A small holding brake needs a carrier for two bonded friction linings, each 33 mm inside and 39.6 mm outside. It rides on a steel hub that turns at up to 4,140 rpm: the hub is 31 mm across and has sixteen round gaps of 1.3 mm radius centred on that diameter, with its tooth tips rounded to 1.05 mm. The carrier has to slide freely along the hub, so that both linings come clear when the brake opens by only 0.2 mm, yet pass 1.37 N m to it when the brake is closed.

Free sliding and little inertia both ask for a light disc, and the small teeth ask for a strong one, so it is 7075-T6, 1 mm thick. The outside is 39.6 mm, the same as the linings.

Its opening is the hub's outline grown by 0.06 mm all round. That lets it slide, and costs only about 0.3 degrees of rotor movement either way before the teeth bear. The torque makes 1.37 N m / 14.9 mm = 92 N at the teeth, shared among sixteen. Between the opening and the linings' inner edge, 0.9 mm of bare metal remains, so the adhesive stays away from the sliding flanks.

The disc is milled from sheet taped flat to a board, as clamps would bow something this thin. Tumbling afterwards takes off the burrs that could catch on the hub.

The model, in FreeCAD:

```python
"""Friction disc. The toothed carrier of the two linings."""

import math
import FreeCAD as App
import Part
from FreeCAD import Vector

disc_t = 1
disc_d = 39.6
toothed_d, hub_teeth, hub_gap_r, hub_tip_r, tooth_play = 31, 16, 1.3, 1.05, 0.06


def polar(radius, angle):
    return Vector(radius * math.cos(angle), radius * math.sin(angle), 0)


def hub_outline(play=0.0):
    outer_r = toothed_d / 2 + play
    gap_r = hub_gap_r - play
    tip_r = hub_tip_r + play
    pitch = 2 * math.pi / hub_teeth

    # The tip rounding touches the outer circle from inside and the gap from outside
    gap_center = Vector(toothed_d / 2, 0, 0)
    a, b, c = outer_r - tip_r, toothed_d / 2, gap_r + tip_r
    tip_angle = math.acos((a**2 + b**2 - c**2) / (2 * a * b))

    def tip_points(side):
        center = polar(a, side * tip_angle)
        outward = polar(1, side * tip_angle)
        to_gap = (gap_center - center).normalize()
        middle = (outward + to_gap).normalize()
        return [center + d * tip_r for d in (outward, middle, to_gap)]

    low = tip_points(-1)
    high = tip_points(1)
    tooth = [
        Part.Arc(*low).toShape(),
        Part.Arc(low[2], Vector(toothed_d / 2 - gap_r, 0, 0), high[2]).toShape(),
        Part.Arc(high[2], high[1], high[0]).toShape(),
        Part.Arc(high[0], polar(outer_r, pitch / 2), polar(outer_r, pitch - tip_angle)).toShape(),
    ]
    edges = [
        e.rotated(Vector(0, 0, 0), Vector(0, 0, 1), i * 360 / hub_teeth)
        for i in range(hub_teeth)
        for e in tooth
    ]
    return Part.Face(Part.Wire(edges))


disc = Part.makeCylinder(disc_d / 2, disc_t)
result = disc.cut(hub_outline(tooth_play).extrude(Vector(0, 0, disc_t)))
Part.show(result)
```
